This is the lower deck of a 13-inch quadcopter, with arms below and electronics above. Datum: frame centre, underside, nose to -y, mm.
- Arms 20 wide at 45.5° to the x axis; M4 bolts at radii 43 and 70, worked from below only.
- Root guide between the arm roots, clamp plate under guide and arms: more M4 from below at (±24, 0), (0, 43), (0, -34); 3 mm dowels through the guide into both plates at (0, 0), (0, 33).
- M3 posts, 6 across, on top at (±52.5, ±59), (±22, ±62), (±17, 159), (±22.5, -163). The first four stand over arms, which must slide out.
- Flight boards: 30.5 square, M3 from below, centred.
- Video transmitter at (0, 104): 20 square M2, 25.5 M2 turned 45°, or 30.5 M3.
- Camera plates 2.5 thick at x = ±10.75, tabs 14 long about y = -146; lens front at y = -163.
- Thrust: 40 N up per arm at radius 287.5.
- Outdoors, 2,000 a year.

Arms, posts and flight boards all bolt to this plate, and the arm bolts can only be turned from below. So the M4 holes are 6.4 mm and the flight-board holes 4.25 mm, to take nuts pressed in from the top that need no spanner.

I rout it from 3 mm carbon-epoxy sheet, which is stiff for its mass. The wide part, 115 x 132 mm, covers the arm roots and corner posts. Behind it a 46 mm tail leaves 3 mm outside the posts, and a 50 mm nose ends in two horns with a hollow for the lens.

The four corner holes are countersunk so that their screw heads lie below the face and an arm can slide past. Dowel holes are 3.1 mm for a 3 mm pin. The camera slots are 2.9 x 14.2 mm, with relieved corners so that square tabs seat.

Windows between the arms and along the centre line save mass. The side windows stay about 2.5 mm clear of the arm edges, so they take no bearing from the arms.

CAD program (FreeCAD, mm):

```python
"""Main plate."""

import FreeCAD as App
import Part
from FreeCAD import Vector
from math import cos, radians, sin, sqrt, tan

PLATE_T = 2.5
CAMERA_PLATE_T = PLATE_T
MAIN_T = 3
M2_CLEAR = 2.2
M3_CLEAR = 3.2
DOWEL_SLIP = 3.1
TIGHT_R = 0.8
LEAD_IN = 0.3  # on corners and mouths that meet in assembly
M3 = 3
M4 = 4
FLAT_HEAD, FLAT_HEAD_SUNK = (6.72, 2), 0.14  # ISO 10642 M3: across, key; it lies under the face that the arm bears on
PRESS_NUT = {M3: (4.25, 5.56, 1.5), M4: (6.4, 8.74, 2)}  # KF2 broaching nut: hole in the plate, body across, body high
ARM_ANGLE = 45.5  # from the cross axis
ARM_BOLTS_AT = (43, 70)  # both on the centre line, so that any arm fits any corner
GUIDE_BOLTS = ((24, 0), (-24, 0), (0, 43), (0, -34))
DOWELS = ((0, 0), (0, 33))  # they set main plate, guide and clamp plate to each other, one way round only
STACK = 30.5  # flight stack, 30.5 square with M3
DECK_W = 115
DECK_R = 5
STEP_R = 4
TAIL_END = 163
TAIL_R = 8
NOSE_W = 50
HORN_R = 3.5
MAIN_DECK_L, MAIN_TAIL_W = 132, 46  # the wide part of the main plate, and its tail
CORNER_POST, INNER_POST, TAIL_POST, NOSE_POST = (52.5, 59), (22, 62), (17, 159), (22.5, -163)
VTX_Y, VTX_VENT_D = 104, 20
VTX_SQUARES = ((20, 45, M2_CLEAR), (25.5, 0, M2_CLEAR), (30.5, 45, M3_CLEAR))  # video transmitter: side, turn of the first hole, hole
SIDE_WINDOW = ((38, 21), (52, 35))  # inner and outer corner, between two arms
MAIN_WINDOWS = ((-100, 30, 42), (-55, 28, 14), (138, 30, 18))  # on the centre line: middle, width, length
LIGHTENING_R = 4
CAMERA_W = 19  # micro FPV camera, 19 wide with M2 holes
CAMERA_Y = -148
FOOT_TAB = (2, 14)
TAB_PLAY = 0.1
TAB_SIDE_PLAY = 0.2


def polar(radius, angle):
    return radius * cos(radians(angle)), radius * sin(radians(angle))


def pair(x, y):
    return [(x, y), (-x, y)]


def four(x, y):
    return [(x, y), (-x, y), (-x, -y), (x, -y)]


ARM_ANGLES = (ARM_ANGLE, 180 - ARM_ANGLE, 180 + ARM_ANGLE, -ARM_ANGLE)
ARM_BOLTS = [polar(at, angle) for angle in ARM_ANGLES for at in ARM_BOLTS_AT]
M4_BOLTS = [*GUIDE_BOLTS, *ARM_BOLTS]
STACK_SCREWS = four(STACK / 2, STACK / 2)
CORNER_POSTS = four(*CORNER_POST)
BODY_POSTS = [*pair(*TAIL_POST), *four(*INNER_POST), *pair(*NOSE_POST)]
CAMERA_PLATE_X = (CAMERA_W + CAMERA_PLATE_T) / 2


def bend(before, corner, after):
    """Start, middle and end of the arc that rounds a corner (x, y, radius)."""
    x, y, radius = corner
    point = Vector(x, y, 0)
    back = (Vector(before[0], before[1], 0) - point).normalize()
    ahead = (Vector(after[0], after[1], 0) - point).normalize()
    half_angle = back.getAngle(ahead) / 2
    reach = radius / tan(half_angle)
    inward = (back + ahead).normalize()
    return point + back * reach, point + inward * (radius / sin(half_angle) - radius), point + ahead * reach


def joined(arcs):
    """Edges of a closed outline: arcs (start, middle, end), each with the line that leads to it."""
    edges = []
    for i, (start, middle, end) in enumerate(arcs):
        edges.append(Part.LineSegment(arcs[i - 1][2], start).toShape())
        edges.append(Part.Arc(start, middle, end).toShape())
    return edges


def prism(edges):
    """The outline, as thick as the plate."""
    return Part.Face(Part.Wire(edges)).extrude(Vector(0, 0, MAIN_T))


def rounded(corners):
    """A polygon through corners (x, y, radius)."""
    return prism(joined([bend(corners[i - 2], corners[i - 1], corners[i]) for i in range(len(corners))]))


def both_sides(half):
    """The corners of the +x side, followed by their images on the -x side."""
    return [*half, *[(-x, y, radius) for x, y, radius in reversed(half)]]


def flipped(point):
    return Vector(-point.x, point.y, 0)


def body_outline(side):
    """Outline of a body plate: its +x side from the tail forward, then the nose with two horns and the hollow for the lens."""
    x, y = NOSE_POST
    post = Vector(x, y, 0)
    hollow_r = x**2 / (4 * HORN_R)  # touches both horns, and reaches as far back as they do
    touch = post + (Vector(0, y + HORN_R - hollow_r, 0) - post).normalize() * HORN_R

    # The neck arc runs from the horn into the side of the nose
    neck_x = NOSE_W / 2 + STEP_R
    neck_y = y + sqrt((HORN_R + STEP_R) ** 2 - (neck_x - x) ** 2)
    centre = Vector(neck_x, neck_y, 0)
    on_horn = post + (centre - post).normalize() * HORN_R
    on_side = Vector(NOSE_W / 2, neck_y, 0)
    middle = centre + (on_horn + on_side - centre * 2).normalize() * STEP_R

    corners = both_sides([(NOSE_W / 2, neck_y, STEP_R), *reversed(side)])
    arcs = [(on_horn, middle, on_side)]
    arcs += [bend(corners[i - 2], corners[i - 1], corners[i]) for i in range(2, len(corners))]
    arcs.append((flipped(on_side), flipped(middle), flipped(on_horn)))
    horn = Vector(x + HORN_R, y, 0)
    return [
        *joined(arcs)[1:],  # the nose closes the outline
        Part.Arc(flipped(on_horn), flipped(horn), flipped(touch)).toShape(),
        Part.Arc(flipped(touch), Vector(0, y + HORN_R, 0), touch).toShape(),
        Part.Arc(touch, horn, on_horn).toShape(),
    ]


def tab_slots(middle, length):
    """The two slots for a tab of the camera plates, with relieved corners."""
    across, along = CAMERA_PLATE_T + 2 * TAB_SIDE_PLAY, length + 2 * TAB_PLAY
    inset = TIGHT_R / 2
    reach = inset + sqrt(TIGHT_R**2 - inset**2)  # from the corner to the ends of its relief
    bulge = TIGHT_R / sqrt(2) - inset
    slots = []
    for x, y in pair(CAMERA_PLATE_X, CAMERA_Y + middle):
        arcs = []
        for way_x, way_y in four(1, 1):
            on_side = Vector(x + way_x * across / 2, y + way_y * (along / 2 - reach), 0)
            on_end = Vector(x + way_x * (across / 2 - reach), y + way_y * along / 2, 0)
            tip = Vector(x + way_x * (across / 2 + bulge), y + way_y * (along / 2 + bulge), 0)
            arcs.append((on_side, tip, on_end) if way_x == way_y else (on_end, tip, on_side))
        slots.append(prism(joined(arcs)))
    return slots


def led_in(d):
    """A hole's radius and that of its chamfered mouth."""
    return d / 2, d / 2 + LEAD_IN


def hole(point, radius):
    return Part.makeCylinder(radius, MAIN_T, Vector(point[0], point[1], 0))


def sunk_hole(point, radius, mouth_radius):
    """A hole with a 90 degree countersink, entered from below."""
    mouth = Part.makeCone(mouth_radius, radius, mouth_radius - radius, Vector(point[0], point[1], 0))
    return [hole(point, radius), mouth]


side = [(MAIN_TAIL_W / 2, TAIL_END, STEP_R), (MAIN_TAIL_W / 2, MAIN_DECK_L / 2, TAIL_R), (DECK_W / 2, MAIN_DECK_L / 2, DECK_R),
        (DECK_W / 2, -MAIN_DECK_L / 2, DECK_R), (NOSE_W / 2, -MAIN_DECK_L / 2, STEP_R)]
side_window = [*[(x, -y) for x, y in SIDE_WINDOW], *reversed(SIDE_WINDOW)]
plate = prism(body_outline(side))

windows = []
for way in (1, -1):
    windows.append(rounded([(way * x, way * y, LIGHTENING_R) for x, y in side_window]))
for middle, width, length in MAIN_WINDOWS:
    windows.append(rounded([(x, middle + y, LIGHTENING_R) for x, y in four(width / 2, length / 2)]))
windows += tab_slots(*FOOT_TAB)
plate = plate.cut(windows)

holes = []
for point in BODY_POSTS:
    holes += sunk_hole(point, *led_in(M3_CLEAR))
# The corner standoffs stand over the arms, on countersunk screws
for point in CORNER_POSTS:
    holes += sunk_hole(point, M3_CLEAR / 2, FLAT_HEAD[0] / 2 + FLAT_HEAD_SUNK)
for point in DOWELS:
    holes += sunk_hole(point, *led_in(DOWEL_SLIP))
for point in M4_BOLTS:
    holes.append(hole(point, PRESS_NUT[M4][0] / 2))
for point in STACK_SCREWS:
    holes.append(hole(point, PRESS_NUT[M3][0] / 2))
holes.append(hole((0, VTX_Y), VTX_VENT_D / 2))
for square, turn, hole_d in VTX_SQUARES:
    for quarter in range(4):
        x, y = polar(square / sqrt(2), turn + 90 * quarter)
        holes.append(hole((x, VTX_Y + y), hole_d / 2))
plate = plate.cut(holes)

result = plate.removeSplitter()
Part.show(result)
```
